This is the fixed central suction plate of a slab lifter: it carries up to 7.8 kN hanging or 3.9 kN sideways at 60 to 85 kPa of vacuum, and must also fit strips 450 mm wide. From its centre, two steel feet sit 304.5 mm to either side with their undersides 42.5 mm above the slab, each with holes for M10 at ±11.5 mm lengthwise and at −41.5 and +68 mm across; neighbouring plates come within 378 mm. It holds a sponge seal with a foot 13.4 × 6 mm, rubber pads 36 mm in diameter and 15 mm thick, and a G3/8 hose tail. Weight hangs on the hoist, and 150 are built a year.

I need area, stiffness and low weight, so the plate is a ribbed A356 casting, 710 × 356 mm with 100 mm corners. As drawn it is too small to carry the full load alone: the seal encloses about 0.234 m², which at 60 kPa holds 14.1 kN, or 7 kN sideways at a friction of 0.5, only 1.8 times the load where a vacuum lifter must hold twice. Before it is made, the plate must grow to 410 mm wide, with rim, groove and recesses moved out to suit; that holds 2.1 times the load and still fits a 450 mm strip. At 150 a year a sand pattern pays; a die would not.

Ribs rise to 28 mm around an 8 mm floor. Eight posts under the floor carry the pads, at most 150 mm apart. At 85 kPa a floor strip of that span sees about 15 MPa. The pads sit 3 mm deep and stand 12 mm proud, which sets the slab's distance.

The seal's foot is pressed into a groove 10 mm wide and 8 mm deep, so it is squeezed by a quarter and needs no glue. The two seats are milled at 30.5 mm. Under their screws the casting is solid, so M10 threads 18.5 mm deep end blind and can't leak.

Walls have draft for the pattern. Underside, seats, groove, pad recesses and port are machined, and the rest stays as cast under powder coat.

The model, in build123d:

```python
"""Middle plate. X runs lengthwise and Z up from the plate's underside, which lies 12 mm above the slab.

RING_FLAT and PLATE_Z alone are heights from the top of the lifter's beam: of the feet's top faces, and of this underside.
"""

from math import radians, tan
from build123d import *

SIDES = (1, -1)  # right, left
Z = Vector(0, 0, 1)
LOW = (Align.CENTER, Align.CENTER, Align.MIN)
M10 = (10, 1.5, 8.5)
G14 = (13.16, 1.337, 11.8)
G38 = (16.66, 1.337, 15.25)
G12 = (20.96, 1.814, 19)
PORT = {G14: 11.5, G38: 13.5, G12: 12}  # depth of a port's thread
PLATE_T = 10  # the usual steel plate
REAM_SHORT = 0.6  # a reamer stops so far above the drill's cone
LEG_X = 304.5
RING_FLAT = -107.5
FOOT_BOLTS = [(s * 11.5, y) for s in SIDES for y in (-41.5, 68)]
PLATE_Z = -148
MIDDLE = (710, 356)
CORNER_R = 100
RIM_Z, RIM_R, FLOOR_Z, PARTING_Z, SPINE_W, WALL_DRAFT = 28, 11, 14, 6, 42, 25
MIDDLE_RECESS = (319, 142)
SEAT_SIZE, SEAT_Y, SEAT_Z = (64, 156), 12, RING_FLAT - PLATE_T - PLATE_Z
MIDDLE_HOLLOW = (550, 304, 60)
MIDDLE_PORT = (-165, -103)
GROOVE_IN, GROOVE_W, GROOVE_H = 13, 10, 8
PAD_D = 36
PAD_SUNK = 3
POST_R = 23
MIDDLE_PADS = [(x, s * 75) for x in (-215, -72, 72, 215) for s in SIDES]


def rounded(corners):
    """A polygon; a third number rounds that corner."""
    with BuildSketch() as sketch:
        Polygon(*[c[:2] for c in corners], align=None)
        for x, y, r in (c for c in corners if len(c) == 3):
            fillet(sketch.vertices().sort_by_distance((x, y, 0))[0], r)
    return sketch.sketch


def mirrored(half):
    return [(-c[0], *c[1:]) for c in reversed(half)]


def section(points):
    """Half a section (radius, z), to revolve about Z."""
    return Plane.XZ * rounded(points)


def hole(at, along, d, depth, **more):
    return dict(at=tuple(at), along=tuple(along), d=d, depth=depth, **more)


def tapped(at, along, thread, length, depth, **more):
    return hole(at, along, thread[2], depth, tap=thread[0], pitch=thread[1], tap_depth=length, **more)


def drill(holes):
    """Cuts drilled, reamed, tapped and countersunk holes; a depth is that of the full diameter, and the drill's point lies beyond."""
    for h in holes:
        r, depth = h["d"] / 2, h["depth"]
        mouth = [(r, 0)]
        if "ream" in h:
            mouth = [(h["ream"] / 2, 0), (h["ream"] / 2, depth - REAM_SHORT), (r, depth - REAM_SHORT)]
        if "tap" in h:
            mouth = [(h["tap"] / 2, 0), (h["tap"] / 2, h["tap_depth"]), (r, h["tap_depth"])]
        if "countersink" in h:
            mouth = [(h["countersink"] / 2, 0), (mouth[0][0], h["countersink"] / 2 - mouth[0][0]), *mouth[1:]]
        place = Plane(h["at"], z_dir=h["along"]).location
        revolve(place * section([(0, 0), *mouth, (r, depth), (0, depth + r / tan(radians(59)))]), Axis(h["at"], h["along"]), mode=Mode.SUBTRACT)


def plate_outline(size, inset=0, z=0):
    with BuildSketch(Plane.XY.offset(z)) as sketch:
        RectangleRounded(size[0] - 2 * inset, size[1] - 2 * inset, CORNER_R - inset)
    return sketch.sketch


def middle_recesses():
    (x, y), land = MIDDLE_RECESS, LEG_X - SEAT_SIZE[0] / 2 - 12
    front = [(x, -y, 52), (x, -72, 11), (land, -72, 11), (land, -SPINE_W / 2, 11)]
    rear = [(land, SPINE_W / 2, 11), (land, 96, 11), (x - 14, 96, 11), (x - 14, y, 32)]
    with BuildSketch() as sketch:
        add(rounded(front + mirrored(front)))
        add(rounded(rear + mirrored(rear)))
    return sketch.sketch


def cast_body(size, recesses, hollow, posts, stock):
    """Rim, ribs and floor of a plate; stock is left on the underside for milling."""
    with BuildPart() as body:
        extrude(plate_outline(size, z=PARTING_Z), RIM_Z - PARTING_Z, taper=5)
        fillet(body.edges().group_by(Axis.Z)[-1], RIM_R)
        for recess in recesses.faces():
            extrude(Pos(0, 0, RIM_Z) * recess, RIM_Z - FLOOR_Z, dir=-Z, taper=WALL_DRAFT, mode=Mode.SUBTRACT)
        fillet([e for f in body.faces().filter_by(Plane.XY).filter_by(lambda f: abs(f.center().Z - FLOOR_Z) < 0.1) for e in f.edges()], 4)
        fillet([e for w in body.faces().sort_by(Axis.Z)[-1].inner_wires() for e in w.edges()], 2)
        extrude(plate_outline(size, z=PARTING_Z), PARTING_Z + stock, dir=-Z, taper=3)
        with BuildSketch(Plane.XY.offset(PARTING_Z)):
            RectangleRounded(*hollow)
        extrude(amount=PARTING_Z + stock, dir=-Z, taper=-5, mode=Mode.SUBTRACT)
        with BuildSketch(Plane.XY.offset(PARTING_Z)):
            with Locations(*posts):
                Circle(POST_R + 1)
        extrude(amount=PARTING_Z + stock, dir=-Z, taper=5)
        fillet(body.faces().filter_by(Plane.XY).filter_by(lambda f: abs(f.center().Z - PARTING_Z) < 0.1).edges(), 3)
    return body.part


def roots(casting):
    """The edges where the last boss meets the top of the ribs."""
    return casting.edges(Select.LAST).filter_by_position(Axis.Z, RIM_Z - 0.1, RIM_Z + 0.1)


def middle_casting(stock=0):
    with BuildPart() as casting:
        add(cast_body(MIDDLE, middle_recesses(), MIDDLE_HOLLOW, MIDDLE_PADS, stock))
        with BuildSketch(Plane.XY.offset(RIM_Z)):  # seats for the feet
            with Locations(*[(s * LEG_X, SEAT_Y) for s in SIDES]):
                RectangleRounded(*SEAT_SIZE, 12)
        extrude(amount=SEAT_Z - RIM_Z + stock, taper=8)
        fillet(roots(casting), 2)
        with BuildSketch(Plane.XY.offset(FLOOR_Z)):  # port boss
            with Locations(MIDDLE_PORT):
                Circle(20)
        extrude(amount=RIM_Z - FLOOR_Z + stock, taper=12)
        fillet(casting.edges().filter_by(GeomType.CIRCLE).filter_by(lambda e: (e.arc_center - Vector(*MIDDLE_PORT, FLOOR_Z)).length < 0.1), 3)
    return casting.part


def plate_port(at):
    return tapped((*at, RIM_Z), -Z, G38, PORT[G38] + 1.5, RIM_Z - PARTING_Z + 1)


MIDDLE_HOLES = [plate_port(MIDDLE_PORT), *[tapped((s * LEG_X + x, y, SEAT_Z), -Z, M10, 18.5, 21.5) for s in SIDES for x, y in FOOT_BOLTS]]
casting = middle_casting()
size = MIDDLE
pads = MIDDLE_PADS
holes = MIDDLE_HOLES

with BuildPart() as plate:
    add(casting)
    with BuildSketch():  # the seal's groove
        add(plate_outline(size, GROOVE_IN - GROOVE_W / 2))
        add(plate_outline(size, GROOVE_IN + GROOVE_W / 2), mode=Mode.SUBTRACT)
    extrude(amount=GROOVE_H, mode=Mode.SUBTRACT)
    with Locations(*pads):
        Cylinder(PAD_D / 2 + 0.1, PAD_SUNK, align=LOW, mode=Mode.SUBTRACT)
    drill(holes)

result = plate.part
```
